The motor stand of a laser gantry is an L of two aluminium plates, and its corner needs stiffening from the left side. Measure from the shaft line (y) and the base's underside (z).

The base is 10 mm thick and runs back to y = 44. The upright stands from y = 44 to 58 and is bolted to a wall. Their left edges are flush and may be tapped. Two M5 screws at z = 5 join them already. An M6 wall bolt runs through the upright at z = 36, 7 mm in from that edge.

The belt pulls the base up with 225 N at y = 0. Around the shaft, at z = 48, screw heads stand 2.5 mm proud of the left side within 22.3 mm radius; stay clear. 300 a year.

The pull tries to fold the corner shut with 225 x 44 = 9,900 N mm. The two M5 screws sit only 5 mm from the base's edge, so alone they would share about 2,000 N. They can bear that, but on so short a lever a little stretch tilts the base and slackens the belt.

A flat plate across both edges carries this in its own plane. One M4 screw holds it to the base at y = 6, and two hold it to the upright at z = 22 and 50. About the joint at y = 44, the pull loads the base's screw with 9,900/38 = 260 N. The upright's two lie 45 mm behind it and 28 mm apart, so the moment loads them with about 260 x 45/28 = 420 N each, or 440 N with their share of the lift. They also pass 14 mm above and below the wall bolt.

The upper edge slopes from 11 mm high at the shaft line to 60 mm at the upright. It passes 24.7 mm from the shaft's axis, which clears the screw heads by 2.4 mm.

The plate is 6 mm 6061, thick enough to sink the M4 heads and leave 3.8 mm under them. The outline is cut by laser, then the holes are countersunk in a jig.

The model, in build123d:

```python
"""Stand gusset, drawn flat: X is the stand's y and Y its z. Z runs from the outer, countersunk face toward the stand."""

from build123d import *

CLEAR = {3: 3.4, 4: 4.5, 5: 5.5, 6: 6.6}
STAND_WALL = 44
STAND_BACK_T = 14
GUSSET_T, GUSSET_HOLES = 6, [(6, 5), (STAND_WALL + 7, 22), (STAND_WALL + 7, 50)]
Z = Vector(0, 0, 1)
UP_FROM = (Align.CENTER, Align.CENTER, Align.MIN)


def outline(points, plane=Plane.XY):
    """A closed sketch through (x, y) or (x, y, corner radius)."""
    with BuildSketch() as sketch:
        Polygon(*[p[:2] for p in points], align=None)
        for x, y, radius in (p for p in points if len(p) == 3):
            fillet(sketch.vertices().sort_by_distance((x, y, 0))[0], radius)
    face = sketch.face()
    return plane * (face if face.normal_at().Z > 0 else -face)


def hole(at, way, d, depth):
    with Locations(Plane(origin=at, z_dir=way)):
        Cylinder(d / 2, depth, align=UP_FROM, mode=Mode.SUBTRACT)


def countersunk(at, way, size, depth):
    with Locations(Plane(origin=at, z_dir=-Vector(way))):
        Cone(CLEAR[size] / 2, 1.12 * size, 1.12 * size - CLEAR[size] / 2, align=(Align.CENTER, Align.CENTER, Align.MAX), mode=Mode.SUBTRACT)
    hole(at, way, CLEAR[size], depth)


rear = STAND_WALL + STAND_BACK_T
with BuildPart() as part:
    extrude(outline([(0, 0), (rear, 0), (rear, 60), (STAND_WALL, 60), (0, 11)]), GUSSET_T)
    for y, z in GUSSET_HOLES:
        countersunk((y, z, 0), Z, 4, GUSSET_T)

result = part.part
```
